Upright end and handle of a drone's battery rack. Datum: floor top, mid-width, inner face; packs lie toward -y.

- Packs: 4 mm away, 145 mm high, centred at x ±66; 76 mm wide at +x, 90 at -x. Locate their feet. Foam pads, 14 x 70, need backing at x ±35, z 20 to 90.
- Floor: two M3 screws from below at x ±19, y 14.
- Locking pin: from +y at z 86, into a bush 10 mm outside, 8 long.
- Room: x ±116; y 30 up to z 101.5, free above.
- A turning catch, 9 mm wide and 3.3 thick, at each of x ±33.5, y 5.5, on M3 screws. Seats at z 145.5 (+x) and 142 (-x), each with a stop 4.8 mm behind.
- Lifting: 45 N, by fingers.
- Outdoors. 120 a year.

Cradles, finger pockets, catch seats and a hollow head in one piece would need a costly mould with slides. At 120 a year it is printed in PA12.

A wall 84 mm wide and 4 mm thick backs the foam pads. Behind it a 22 mm wide spine, 29.3 mm deep, stops 0.7 mm short of the room's limit. It holds the locking bush at z 86, and its heel slopes back 3.3 mm to lead the rack in.

Above z 101.5 the room opens, so from z 106 the head widens to 76 mm and reaches out to y 37. It is the handle: thumb and fingers grip its flanks, which spread 16 mm a side between z 106 and 126, so 45 N needs a squeeze of 22.5 x 20 / 16 = 28 N even without friction. The two finger pockets in its top widen upward and give no hold for lifting. Closed below, they would hold rain 19.5 mm deep, so each has a 4 mm drain hole at x ±18, y 12, through its 3 mm floor into the hollow head. From there the rain, like the loose powder after printing, leaves through a window in the spine.

At the foot, cradles 12 mm high reach 20 mm inward, 16 mm of it along each pack, with 1 mm of play a side. Two bosses carry the catches at their two heights, each with a 2.5 mm fence as the stop. Threaded inserts take all M3 screws, since nylon threads would wear.

CAD program (build123d, mm):

```python
"""Rack end. Stands on the rack's floor with y = 0 toward the packs: the plain end of one lies at +x, the lead end of the other at -x."""

from build123d import *

AXIS_Z = 505                         # ground to the middle of the drone's body
INSERT_D, INSERT_L = 4, 6            # M3 heat-set insert
GAP = 45
DECK_Z = AXIS_Z - GAP / 2
BAY_Y = 141
PACK = (76, 214, 145)
PACK_X = 66
PACK_GUARD = 90
PACK_BEVEL = 8
BEVEL_L = 16
RACK_T, RACK_PLAY, RACK_LEAD_IN = 2.5, 0.7, 3.3
PAD_GAP = 4
PACK_PLAY, CRADLE = 1, (2.5, 20, 12)                       # a cradle's wall, reach and height
CATCH_AT, CATCH_W, CATCH_T, CATCH_OVER, CATCH_BOSS = (33.5, 5.5), 9, 3.3, 9, 11       # a turn button over each end of a pack
CATCH_FENCE = 2.5
PACK_Z = DECK_Z + RACK_T
RACK_H, RACK_WING, RACK_WEB, RACK_HEAD = 141.5, 42, 4, [(38, 0), (38, 22), (20, 37)]
RACK_FOOT_SCREWS = (19, 14)
RACK_CORE = {64: [(8, 15), (6, 18)], 94: [(8, 15), (6, 18)], 106: [(18, 16.5), (11, 25.5)], 119: [(28, 19), (15.5, 30)]}       # hollows an end's head: its outer corners at each height
PLUNGER_Z = AXIS_Z + 66
PRINT_PLAY = 0.3
RACK_BUSH = (10, 7, 8)               # outside, bore, length; the bore leaves the locking pin play for the scatter of the parts
LOW = (Align.CENTER, Align.CENTER, Align.MIN)
FLIP = Rot(180, 0, 0)


def facing(origin, way):
    """A place whose z points this way."""
    return Plane(origin=origin, z_dir=way).location


def outline(points, radii=0):
    """A polygon; radii is one radius for all its corners, or one for each."""
    radii = radii if isinstance(radii, (list, tuple)) else [radii] * len(points)
    with BuildSketch() as sketch:
        Polygon(*points, align=None)
        for (x, y), radius in zip(points, radii):
            if radius:
                fillet(sketch.vertices().sort_by_distance((x, y, 0))[0], radius)
    face = sketch.sketch.face()
    return face if face.normal_at().Z > 0 else -face


PACK_Y = PACK[1] / 2
RACK_Y = PACK_Y + PAD_GAP
RACK_DEPTH = BAY_Y - RACK_PLAY - RACK_Y
CATCH_SEATS = {1: PACK[2] + PACK_PLAY / 2, -1: PACK[2] + PACK_PLAY / 2 - PACK_BEVEL * (1 - CATCH_OVER / BEVEL_L)}       # a pack's lead end is bevelled

depth, neck, brow, (wall, reach, low) = RACK_DEPTH, 106, 126, CRADLE
head = [*RACK_HEAD, *[(-x, y) for x, y in RACK_HEAD[::-1]]]
with BuildPart() as end:
    extrude(Plane.XZ * outline([(-RACK_WING, 0), (RACK_WING, 0), (RACK_WING, 95), (24, 112), (-24, 112), (-RACK_WING, 95)], [0, 0, 6, 0, 0, 6]), -RACK_WEB)
    with BuildSketch():
        with Locations((0, 11)):
            RectangleRounded(52, 22, 2)
    extrude(amount=INSERT_L + 3)
    with BuildSketch(Plane.YZ):                            # spine, whose heel leads the rack into its room
        Polygon((0, 0), (depth - RACK_LEAD_IN, 0), (depth, 10), (depth, neck), (0, neck), align=None)
        with Locations((depth / 2, 27), (depth / 2, 58)):
            RectangleRounded(depth - 9, 25, 5, mode=Mode.SUBTRACT)
    extrude(amount=11, both=True)
    loft([Pos(0, 0, neck - 14) * outline([(11, 0), (11, 16), (8, depth - 1), (-8, depth - 1), (-11, 16), (-11, 0)]),
          Pos(0, 0, neck) * outline([(22, 0), (22, 18), (13, depth), (-13, depth), (-22, 18), (-22, 0)]),
          Pos(0, 0, brow) * outline(head), Pos(0, 0, RACK_H - 3) * outline(head),
          Pos(0, 0, RACK_H) * outline([(x * 0.94, y * 0.94) for x, y in head])], ruled=True)
    loft([Pos(0, 0, z) * outline([(half[0][0], RACK_WEB), *half, *[(-x, y) for x, y in half[::-1]], (-half[0][0], RACK_WEB)]) for z, half in RACK_CORE.items()],
         ruled=True, mode=Mode.SUBTRACT)                   # powder and rain run out through the spine's upper window
    for side in (1, -1):                                   # finger pockets
        loft([Pos(0, 0, brow - 4) * outline([(side * x, y) for x, y in ((12, 8), (24, 8), (24, 16), (12, 23))], 2),
              Pos(0, 0, RACK_H) * outline([(side * x, y) for x, y in ((10, 6), (31, 6), (31, 19), (10, 31))], 2)], mode=Mode.SUBTRACT)
        with Locations((side * 18, 12, brow - 4)):         # drains the pocket into the hollow head
            Hole(4 / 2, 4)
    extrude(Plane.YZ * outline([(0, brow - 4), (30, RACK_H), (0, RACK_H)]), 7, both=True, mode=Mode.SUBTRACT)
    for side, width in ((1, PACK[0]), (-1, PACK_GUARD)):   # a cradle round the foot of each pack
        inner, outer = PACK_X - width / 2 - PACK_PLAY, PACK_X + width / 2 + PACK_PLAY
        extrude(outline([(side * x, y) for x, y in ((inner - 2 * wall, 8), (inner - 2 * wall, -reach), (inner, -reach), (inner, 0), (outer, 0), (outer, -reach),
                                                    (outer + wall, -reach), (outer + wall, 8))], [0] * 7 + [6]), low)
        extrude(Plane.XZ * outline([(side * (outer + 0.5), 0), (side * (outer + wall), 0), (side * (outer + wall), 6)]), reach, both=True, mode=Mode.SUBTRACT)
    for side, seat in CATCH_SEATS.items():                 # a boss for each catch, with a fence behind it
        x, y, fence = side * CATCH_AT[0], CATCH_AT[1], CATCH_W / 2 + PRINT_PLAY
        with Locations((x, y, brow)):
            Cylinder(CATCH_BOSS / 2, seat - brow, align=LOW)
        with Locations((x, y + fence + CATCH_FENCE / 2, brow)):
            Box(CATCH_W, CATCH_FENCE, seat + CATCH_T - brow, align=LOW)
        with Locations((x, y, seat)):
            Hole(INSERT_D / 2, INSERT_L + 1.5)
    with Locations(facing((0, depth, PLUNGER_Z - PACK_Z), (0, 1, 0))):
        Hole(RACK_BUSH[0] / 2, RACK_BUSH[2])
    with Locations(*[Pos(side * RACK_FOOT_SCREWS[0], RACK_FOOT_SCREWS[1]) * FLIP for side in (1, -1)]):
        Hole(INSERT_D / 2, INSERT_L + 1.5)

result = end.part
```
